- What it does: passes through one handle of a pair of garden shears and receives a pressed-in stem from the far side, clamping two wooden facings on a steel tang.
- Hole through all three layers: 4.2 mm.
- Counterbore for its head: 6.1 mm across, 1.2 mm deep; nothing may stand proud.
- Distance between the undersides of the two heads when closed: 10.1 mm.
- Mating stem: 2.82 mm, knurled, 8 mm long under its head, with a chamfered tip.
- The tang is 2.5 mm thick, midway between the heads. Up to 250 N acts across the rivet there.
- Outdoors, in wet hands; it remains visible.
- 300,000 a year.

The stem needs a deep, round socket that stretches slightly and grips. C260 brass is ductile enough to be formed cold into one, and it does not rust. The first blow upsets the head; the second extrudes the barrel backward round a pin. No drilling is needed.

The barrel is 4 mm across, to slip into the 4.2 mm hole, with a 2.8 mm bore and so a 0.6 mm wall. It is 8.5 mm long, which leaves 1.6 mm to the opposite head, so the heads meet the wood before the barrel can touch. It also spans both faces of the tang, where the cross load acts.

The bore is 7.5 mm deep, 2.7 times its diameter, which a heading pin can manage. The stem enters 6.4 mm and does not reach the bottom. The head is 6 mm by 1.2 mm and lies flush.

CAD program (CadQuery, mm):

```python
"""Female rivet."""

import cadquery as cq

RIVET_HEAD_D = 6
RIVET_HEAD_H = 1.2
BARREL_D, BARREL_L, BARREL_BORE, BARREL_DEPTH = 4, 8.5, 2.8, 7.5

head = cq.Workplane("XY").circle(RIVET_HEAD_D / 2).extrude(RIVET_HEAD_H)
barrel = cq.Workplane("XY").circle(BARREL_D / 2).extrude(-BARREL_L)
bore = (
    cq.Workplane("XY", origin=(0, 0, -BARREL_L))
    .circle(BARREL_BORE / 2)
    .extrude(BARREL_DEPTH)
)

result = head.union(barrel).cut(bore)
```
